Wanted: the slipping member between a toy's last gear and its wheel axle. It turns with the axle, and must let go at about 80 N mm in both directions, so that a child who forces the wheel does not strip the train.

Datum: the gear's open face is z 0, with z positive into the gear, on the axle's line.
- Axle: 3 mm steel, knurled here.
- Gear: round pocket 18 mm across and 2.3 mm deep. Its wall has 12 notches at 15°, 45° and so on, with flanks at 30° to the wall and bottoms at radius 9.65 mm.
- The gearbox lid's inner face is at z −5.6 mm.
- Between z −2.6 and −0.4 mm another gear's rim passes 4.2 mm from the axis.

It runs at 137 rpm, greased, in a closed case. Quantity: 200,000 a year, two per toy.

Springing and sliding are both asked of one small piece, so I choose acetal and mould it. No separate spring is needed.

A bar across the hub carries four curved arms, 1.2 mm thick and 2 mm wide, on a radius of 8.2 mm. Each ends in a blunt nose that reaches 9.55 mm from the axis, which is 0.55 mm into a notch. To slip, the arms bend inward by that amount. The noses stand 75° either side of the bar's ends, so all four meet notches at once.

In either direction two arms lead and two trail, which makes the slip torque alike both ways. On average a nose carries 80 / 4 / 9.3 = 2.2 N; the two that are pushed toward their arms' roots carry more than the two that are pulled away. The torque itself is an estimate until parts are tested.

The hub is 6.4 mm across, 1 mm clear of the passing gear. It is 7.55 mm long and ends 0.2 mm before the lid, so it also keeps the axle in place. Its 2.97 mm bore is pressed on the knurl.

CAD program (FreeCAD, mm):

```python
"""Clutch."""

import math
import FreeCAD as App
import Part
from FreeCAD import Vector

LEAD_IN = 0.3  # the chamfer of the axle's bore
AXLE_PRESS = 2.97
GEAR_X = (24.4, 27, 29.6)
CLUTCH_R = 9
CLUTCH_WIDE = 2
CLUTCH_ARM, CLUTCH_SWEEP, CLUTCH_BITE, CLUTCH_RAMP = 1.2, 75, 0.55, 30
Z = Vector(0, 0, 1)


def tan(angle):
    return math.tan(math.radians(angle))


def polar(radius, angle, z=0):
    return Vector(radius * math.cos(math.radians(angle)), radius * math.sin(math.radians(angle)), z)


def clutch_nose():
    """A blunt wedge on +x, with its flanks at the ramp's angle."""
    tip, foot = CLUTCH_R + CLUTCH_BITE, CLUTCH_R - 0.3
    half = 0.2 + (tip - foot) / tan(CLUTCH_RAMP)
    return [(foot - 0.8, -half), (foot, -half), (tip, -0.2), (tip, 0.2), (foot, half), (foot - 0.8, half)]


def clutch_arm(r, z):
    """An arc-shaped slot about +x, with round ends."""
    half, sweep = CLUTCH_ARM / 2, CLUTCH_SWEEP
    inner, outer = r - half, r + half
    arcs = [
        Part.Arc(polar(outer, -sweep, z), polar(outer, 0, z), polar(outer, sweep, z)),
        Part.Arc(polar(outer, sweep, z), polar(r, sweep, z) + polar(half, sweep + 90), polar(inner, sweep, z)),
        Part.Arc(polar(inner, sweep, z), polar(inner, 0, z), polar(inner, -sweep, z)),
        Part.Arc(polar(inner, -sweep, z), polar(r, -sweep, z) + polar(half, -sweep - 90), polar(outer, -sweep, z)),
    ]
    return Part.Face(Part.Wire([arc.toShape() for arc in arcs]))


r, low = CLUTCH_R - 0.2 - CLUTCH_ARM / 2, 0.15
top = low + CLUTCH_WIDE

# two arms lead and two trail, so it slips at about 80 N mm either way
spoke = Part.makeBox(2 * r, 2, CLUTCH_WIDE, Vector(-r, -1, low))
arm = clutch_arm(r, low).extrude(Z * CLUTCH_WIDE)
outline = [Vector(x, y, low) for x, y in clutch_nose()]
nose = Part.Face(Part.makePolygon(outline + outline[:1])).extrude(Z * CLUTCH_WIDE)

parts = []
for turn in (0, 180):
    parts.append(arm.rotated(Vector(0, 0, 0), Z, turn))
    for way in (1, -1):
        parts.append(nose.rotated(Vector(0, 0, 0), Z, turn + way * CLUTCH_SWEEP))

long = top - (GEAR_X[0] - GEAR_X[2] - 0.2)
parts.append(Part.makeCone(3.2, 3.2 - long * tan(1), long, Vector(0, 0, top), -Z))
clutch = spoke.multiFuse(parts).removeSplitter()

bore = Part.makeCylinder(AXLE_PRESS / 2, 10, Vector(0, 0, -7))
mouth_r = AXLE_PRESS / 2 + LEAD_IN + 0.1
depth = LEAD_IN + 0.2
lead_in = Part.makeCone(mouth_r, mouth_r - depth, depth, Vector(0, 0, top + 0.1), -Z)
clutch = clutch.cut(bore).cut(lead_in).removeSplitter()

result = clutch
Part.show(result)
```
